- Holds an enclosure's door down on its gasket with 125 N, drawn by one 1/4 in screw (6.35 mm) with a 12.8 mm washer head.
- Datum: the screw's axis and the top of the feet of a fixed bracket. The feet run from 12.5 mm outward to 17.5 mm toward the door. Between them stands a crown, 22 mm wide and 12.5 mm high, with the screw's thread.
- A spring and washer need 3.2 mm between crown and clamp.
- The door's ledge starts 21.5 mm from the screw, 4.5 mm above the feet. The door's skirt is at 29 mm.
- When level, the clamp should allow about 0.3 mm more squeeze, then come to a solid stop.
- To open, it must slide clear of the ledge without leaving the screw.
- Oil and dust; 6,000 a year.

This is a lever that must not turn with its screw, so I make it a channel that straddles the crown. Inside it is 24.5 mm wide, with 1.25 mm of play each side. At 6,000 a year, 2.5 mm DC01 from a progressive die, then zinc plated, suits it.

The legs are 18.2 mm deep, which leaves the 3.2 mm for the spring. They stand on short heels that end 8.5 mm behind the screw. From there the lower edge rises 0.3 mm, so the clamp can rock 0.6 degrees before the legs land flat. With the nose's middle 23.5 mm in front, the screw pulls 125 x 32 / 8.5 = 470 N. The legs alone see about 11 MPa.

The nose is stepped up 4.5 mm and ends at 27 mm, covering 5.5 mm of ledge. A 6.7 mm slot lets the clamp slide back 9 mm, so it clears by 3.5 mm and its end stops on the screw.

The part in CadQuery (millimetres):

```python
"""Clamp. The origin is on the screw's axis in the clamp's top face, 18.2 mm above the bracket's feet; +y points to the door, +z away from the feet."""

import cadquery as cq

DEPTH = 203.2
T = 2
HEAVY_T = 2.5  # sheet of the clamp and of the bracket's feet
BEND_R = 2
LIP_H = 20
FOOT_T = 3
SKIRT = 21
GASKET_T = 6
SQUEEZE = 2
FLANGE_Z = FOOT_T + DEPTH
FACE_Z = FLANGE_Z + LIP_H + GASKET_T - SQUEEZE + T
LEDGE_Z = FACE_Z - SKIRT + T
CLAMP_W, CLAMP_H, CLAMP_FRONT, CLAMP_BACK, NOSE = 29.5, 18.2, -11.5, 27, 7
HEEL, HEEL_R, TAKE_UP = 3, 2, 0.3  # the clamp rocks this far on its heels; then its legs land on the bracket's feet as the gasket's stop
CLAMP_Z = FLANGE_Z + HEAVY_T + CLAMP_H
NOSE_H = CLAMP_Z - LEDGE_Z
CLAMP_SLOT, CLAMP_SLIDE = 6.7, 9  # behind the screw's head


def bent_block(width, height, r):
    """Block as long as the clamp, standing on the legs' ends, with its top edges rounded."""
    return (
        cq.Workplane("XY", origin=(0, CLAMP_FRONT, -CLAMP_H))
        .box(width, CLAMP_BACK - CLAMP_FRONT, height, centered=(True, False, False))
        .edges("|Y and >Z")
        .fillet(r)
    )


# the heels stand on the bracket's feet, the nose on the door's ledge
heel = cq.selectors.NearestToPointSelector((0, CLAMP_FRONT, -CLAMP_H))
step = cq.selectors.NearestToPointSelector((0, CLAMP_BACK - NOSE, TAKE_UP - CLAMP_H))
nose = cq.selectors.NearestToPointSelector((0, CLAMP_BACK, -NOSE_H))
side = (
    cq.Workplane("YZ")
    .polyline([
        (CLAMP_FRONT, 0),
        (CLAMP_FRONT, -CLAMP_H),
        (CLAMP_FRONT + HEEL, -CLAMP_H),
        (CLAMP_BACK - NOSE, TAKE_UP - CLAMP_H),
        (CLAMP_BACK - NOSE, -NOSE_H),
        (CLAMP_BACK, -NOSE_H),
        (CLAMP_BACK, 0),
    ])
    .close()
    .extrude(CLAMP_W, both=True)
    .edges(heel + step + nose)
    .fillet(HEEL_R)
)

slot = (
    cq.Workplane("XY")
    .center(0, CLAMP_SLIDE / 2)
    .slot2D(CLAMP_SLIDE + CLAMP_SLOT, CLAMP_SLOT, 90)
    .extrude(-HEAVY_T)
)

clamp = (
    bent_block(CLAMP_W, CLAMP_H, BEND_R + HEAVY_T)
    .cut(bent_block(CLAMP_W - 2 * HEAVY_T, CLAMP_H - HEAVY_T, BEND_R))
    .intersect(side)
    .cut(slot)
)

result = clamp
```
